- Lift for the rear bay of an underwater vehicle: at least 0.5 kg in sea water from each side's block, at 300 m. Port and starboard use the same part, turned round.
- Datum: x from the centre plane, z from the ground.
- Bay: 97 mm long between two frames.
- Hull: 130 mm tube, axis at x 0, z 145.
- Battery: 58 mm tube at x 72, z 49.
- Two 10 mm sleeves run through at x 54.4, z 90.6 and 199.4, with 18 mm washers at the frames. The block is threaded on along them.
- Cables: a 22 mm bundle at x 90, z 102, and a lead with a 15 mm plug at x 0, z 26.
- Thruster: nothing beyond x 87.5 from z 144 to 202.
- Above: spine at z 219 out to x 51; deck at z 238 beyond x 60.
- Fairing's well over the thruster: its wall leans in from x 85 at z 198 to x 70 at z 237. The block stays inboard of it.
- Floor: z 12.
- 100 a year.

Soft foam would crush at 3 MPa, so this is rigid closed-cell PVC of 250 kg/m³, a grade that works at 300 m. It lifts 0.775 kg a litre in the sea. The block is about 0.7 litre, which gives some 0.55 kg.

To reach that, the section follows its neighbours closely: 0.25 mm from the hull, 1.5 mm from the battery, and out to x 86 beside the thruster. It is a constant outline, so a router cuts it from a slab, and epoxy seals the opened cells.

The length is 96.5 mm, 0.5 less than the bay, so the frames never clamp the foam. Two 10.5 mm holes take the sleeves and hold the block without screws. Their mouths open to 22 mm, which guides the block on and clears the washers. A scoop at the inner edge lets the lead's plug pass.

CAD program (CadQuery, mm):

```python
"""Aft float. Here y is the height above the ground, the brief's z; z runs along the bay, from 0 at one end of the block."""

import math
import cadquery as cq

AXIS_Z = 145  # the pressure hull's axis
HULL_R = 65
ROD_R = 77
ROD_ANGLES = (45, 135, 225, 315)
SPACER_D = 10
FRAME_T = 12
FRAME_TOP = 219
FRAME_FOOT = 12
MAIN_Y, END_Y = 75, 184  # middles of the ring frames
LOOM_X, LOOM_Z, LOOM_D = 90, 102, 22  # way for the cables that run aft; a 15 mm plug passes beside the others
SONAR_WAY, SONAR_WAY_D = (0, 26), 16  # passes a 15 mm plug
FRAME_PLAY = 0.25
FLOAT_TOP = 234
FLOAT_GAP = 5.5
END_FLOAT_W = 86
FLOAT_PLAY = 0.5
FLOAT_MOUTH_D = 22
BATTERY_X = 72
BATTERY_Z = 49
BATTERY_R = 29
END_BAY = END_Y - MAIN_Y - FRAME_T
END_FLOAT_L = END_BAY - FLOAT_PLAY


def polar(r, angle, centre=(0, 0)):
    a = math.radians(angle)
    return centre[0] + r * math.cos(a), centre[1] + r * math.sin(a)


def outline(points):
    """A face through corners (x, y); a third number rounds a corner."""
    plain = [p[:2] for p in points]
    s = cq.Sketch().polygon(plain + plain[:1])
    for x, y, size in (p for p in points if len(p) == 3):
        s = s.vertices(cq.selectors.NearestToPointSelector((x, y, 0))).fillet(size).reset()
    return s


RODS = [polar(ROD_R, a, (0, AXIS_Z)) for a in ROD_ANGLES]


def float_outline(width, shoulder, foot, battery_r):
    """Hugs one side of the hull and its battery, clear of the spine and the cables."""
    under, way = FRAME_TOP - 0.5, (LOOM_X - LOOM_D / 2 - 2, LOOM_Z + LOOM_D / 2 + 3)
    return (
        outline([
            (FLOAT_GAP, foot, 3),
            (56, foot, 2),
            (way[0], BATTERY_Z + 8),
            (way[0], way[1] - 4, 11),
            (width, way[1] + 6, 3),
            (width, 192, 10),
            (shoulder, FLOAT_TOP, 3),
            (62, FLOAT_TOP, 3),
            (56, under, 11),
            (FLOAT_GAP, under, 3),
        ])
        .push([(0, AXIS_Z)])
        .circle(HULL_R + FRAME_PLAY, mode="s")
        .reset()
        .push([(BATTERY_X, BATTERY_Z)])
        .circle(battery_r, mode="s")
        .reset()
        .push([(SONAR_WAY_D / 2 - 11, SONAR_WAY[1])])
        .circle(11, mode="s")
        .reset()
    )


FLOAT_HOLES, FLOAT_HOLE_D = [at for at in RODS if at[0] > 0], SPACER_D + 0.5
section = float_outline(END_FLOAT_W, 69, FRAME_FOOT + 1, BATTERY_R + 1.5)
length = END_FLOAT_L

result = (
    cq.Workplane("XY")
    .placeSketch(section)
    .extrude(length)
    .cut(cq.Workplane("XY").pushPoints(FLOAT_HOLES).circle(FLOAT_HOLE_D / 2).extrude(length))
    .edges("%CIRCLE")
    .filter(lambda e: abs(e.radius() - FLOAT_HOLE_D / 2) < 0.01)
    .chamfer((FLOAT_MOUTH_D - FLOAT_HOLE_D) / 2)
)
```
